In a robot's forked wrist this part, 200 a year, carries one side of the tilting head and lets a drive shaft pass through its middle at up to about 5,000 rpm. From the shoulder in the fork's cheek (a 71 mm counterbore, 8 mm deep, with six M4 threads on a 57 mm circle in its floor, over a 42 mm hole through the remaining 11 mm), the head's 40 mm bearing lies 19 to 26 mm inward with a 40 mm seal in front of it from 14 mm; the shaft's two bearings, 12 × 24 × 6 mm, end 41 mm inward and 12.5 mm outward, and a 15 × 25 × 4 mm seal must part the greased inside from a dry belt outside. A gear turns from 50 mm inward and the belt's 37 mm pulley from 14.5 mm outward, the head's bore leaves 48 mm beyond its bearing, and the head can load its bearing with 1,000 N while it swings ±135°.

The head turns on the outside and the shaft runs on the inside, both about one line, so this is a stepped sleeve turned from C45.

A 70 mm flange, 8 mm thick, fills the counterbore and takes six sunk M4 screws. A 41.96 mm pilot centres it in the cheek. Next comes the 39.99 mm seat for the head's bearing and seal, hardened and ground because a seal lip rubs on it and the bearing floats there. Further in, 34 mm clears the head's bore.

The inside is bored to 24 mm for the shaft's bearings. One rests on a lip at the outer end, the other against a circlip 41 mm inward. The shaft seal sits in a 25 mm seat at the inner end, so grease never reaches the bearings or the belt. The sleeve ends at 49 mm, 1 mm short of the gear.

Strength is no issue: 1,000 N at 11.5 mm from the pilot gives about 2 MPa in the 40/24 mm section.

The model, in build123d:

```python
"""Trunnion. z = 0 on the shoulder in the cheek, +z outward: what lies inward has a negative z."""

import math
from dataclasses import dataclass
from build123d import *

FIT = 0.04
LEAD = 0.5  # lead-in chamfer
PITCH = {3: 0.5, 4: 0.7, 5: 0.8, 6: 1, 8: 1.25, 10: 1.5, 12: 1.75, 32: 1.5, 40: 1.5}
TAP_DRILL = {3: 2.5, 4: 3.3, 5: 4.2, 6: 5, 8: 6.8, 10: 8.5, 12: 10.2, 32: 30.5, 40: 38.5}
CLEAR = {3: 3.4, 4: 4.5, 5: 5.5, 6: 6.6, 8: 9, 10: 11, 12: 13.5}
UP = (Align.CENTER, Align.CENTER, Align.MIN)
CUT = Mode.SUBTRACT


def face_z(z, x=0, y=0, way=1):
    return Plane((x, y, z), x_dir=(1, 0, 0), z_dir=(0, 0, way))


def polar(r, angle, centre=(0, 0)):
    return centre[0] + r * math.cos(math.radians(angle)), centre[1] + r * math.sin(math.radians(angle))


def circle_of(pcd, count, start=0):
    return [polar(pcd / 2, start + 360 * k / count) for k in range(count)]


@dataclass
class Holes:
    """Like holes at points of a face. With thread (its depth) d is the thread's size, and fine its pitch if not coarse; sink is a counterbore (d, depth)."""
    on: Plane
    points: list
    d: float
    depth: float
    thread: float = 0
    sink: tuple = (0, 0)
    ream: bool = False
    fine: float = 0

    @property
    def pitch(self):
        return self.fine or PITCH[self.d]

    @property
    def tap_drill(self):
        return self.d - self.fine if self.fine else TAP_DRILL[self.d]

    def places(self, below=0):
        return [Location(self.on) * Pos(u, v, -below) for u, v in self.points]

    def seats(self, above=0):
        """Where the screw heads bear."""
        return self.places(self.sink[1] - above)

    def from_behind(self):
        """The same through holes, entered from the other side."""
        far = self.on.offset(-self.depth)
        return Holes(Plane(far.origin, x_dir=far.x_dir, z_dir=-far.z_dir), [(u, -v) for u, v in self.points], self.d, self.depth)

    def threads(self):
        return [{"male": False, "d": self.d, "pitch": self.pitch, "from": list(a.position), "to": list(b.position)}
                for a, b in zip(self.seats(), self.places(self.thread))]


def drill(*sets):
    for holes in sets:
        steps = [(holes.d, holes.thread), (holes.tap_drill, holes.depth)] if holes.thread else [(holes.d, holes.depth)]
        for d, depth in [holes.sink, *steps]:
            if d:
                with Locations(*holes.places(depth)):
                    Cylinder(d / 2, depth, align=UP, mode=CUT)


def chamfered(profile):
    """The (diameter, z) corners of a turned profile; a third number breaks that corner."""
    out = []
    for k, (d, z, *edge) in enumerate(profile):
        for other in (profile[k - 1], profile[(k + 1) % len(profile)]) if edge else ():
            run = math.hypot((other[0] - d) / 2, other[1] - z)
            out.append((d + (other[0] - d) * edge[0] / run, z + (other[1] - z) * edge[0] / run))
        if not edge:
            out.append((d, z))
    return out


def outline(points, radius=0):
    """A polygon with rounded corners; a point's third number is its own radius."""
    area = sum(a[0] * b[1] - a[1] * b[0] for a, b in zip(points, [*points[1:], points[0]]))
    with BuildSketch() as sketch:
        Polygon(*[p[:2] for p in points][::1 if area > 0 else -1], align=None)
        for u, v, *own in points:
            if r := own[0] if own else radius:
                fillet(sketch.vertices().sort_by_distance((u, v, 0))[0], r)
    return sketch.sketch


def turn(profile, on=Plane.XY, mode=Mode.ADD):
    half = Plane(on.origin, x_dir=on.x_dir, z_dir=-on.y_dir) * outline([(d / 2, z) for d, z in chamfered(profile)])
    revolve(half, Axis(on.origin, on.z_dir), mode=mode)


WRIST_BEARING = (12, 24, 6)
TILT_BEARING = (40, 52, 7)
CIRCLIP_GROOVE = (25.2, 1.3)  # DIN 472 for a 24 mm bore
SHAFT_SEAL = (15, 25, 4)  # between the greased inside and the belt
WRIST_Y = 88
FORK_Y = (-69, 56)
TRUNNION_FLANGE = (70, 8)
CHEEK_BORE_6 = [(TRUNNION_FLANGE[0] + 1, TRUNNION_FLANGE[1]), (TILT_BEARING[0] + 2, WRIST_Y + FORK_Y[0])]
TRUNNION_HOLES = Holes(face_z(TRUNNION_FLANGE[1]), circle_of(57, 6, 30), CLEAR[4], TRUNNION_FLANGE[1], sink=(8, 4))
BEARING_BORE, BEARING_WIDTH = WRIST_BEARING[1:]
LIP = (20.5, 1.5)
TRUNNION_ENDS = (-49, 14)
SEAL_SEAT_CROSS = -43.5
TRUNNION_SEAT = (TILT_BEARING[0] - 0.01, -26, -11)  # for bearing and seal: diameter, from, to
TRUNNION = [(BEARING_BORE, SEAL_SEAT_CROSS), (SHAFT_SEAL[1], SEAL_SEAT_CROSS), (SHAFT_SEAL[1], TRUNNION_ENDS[0], 0.3), (34, TRUNNION_ENDS[0], LEAD),
            (34, -26), (TRUNNION_SEAT[0], TRUNNION_SEAT[1], 1), TRUNNION_SEAT[::2], (CHEEK_BORE_6[1][0] - FIT, -11, 0.3),
            (CHEEK_BORE_6[1][0] - FIT, 0), (TRUNNION_FLANGE[0], 0, LEAD), (*TRUNNION_FLANGE, LEAD), (34, TRUNNION_FLANGE[1]), (34, TRUNNION_ENDS[1], LEAD),
            (LIP[0], TRUNNION_ENDS[1]), (LIP[0], TRUNNION_ENDS[1] - LIP[1]), (BEARING_BORE, TRUNNION_ENDS[1] - LIP[1])]
STACK_CROSS = -41


def groove(inner, outer, start, end, on=Plane.XY):
    turn([(inner, start), (outer, start), (outer, end), (inner, end)], on, CUT)


def bearing_carrier(profile, stack, *holes):
    with BuildPart() as carrier:
        turn(profile)
        groove(LIP[0], CIRCLIP_GROOVE[0], stack - CIRCLIP_GROOVE[1], stack)
        drill(*holes)
    return carrier.part


result = bearing_carrier(TRUNNION, STACK_CROSS, TRUNNION_HOLES)
```
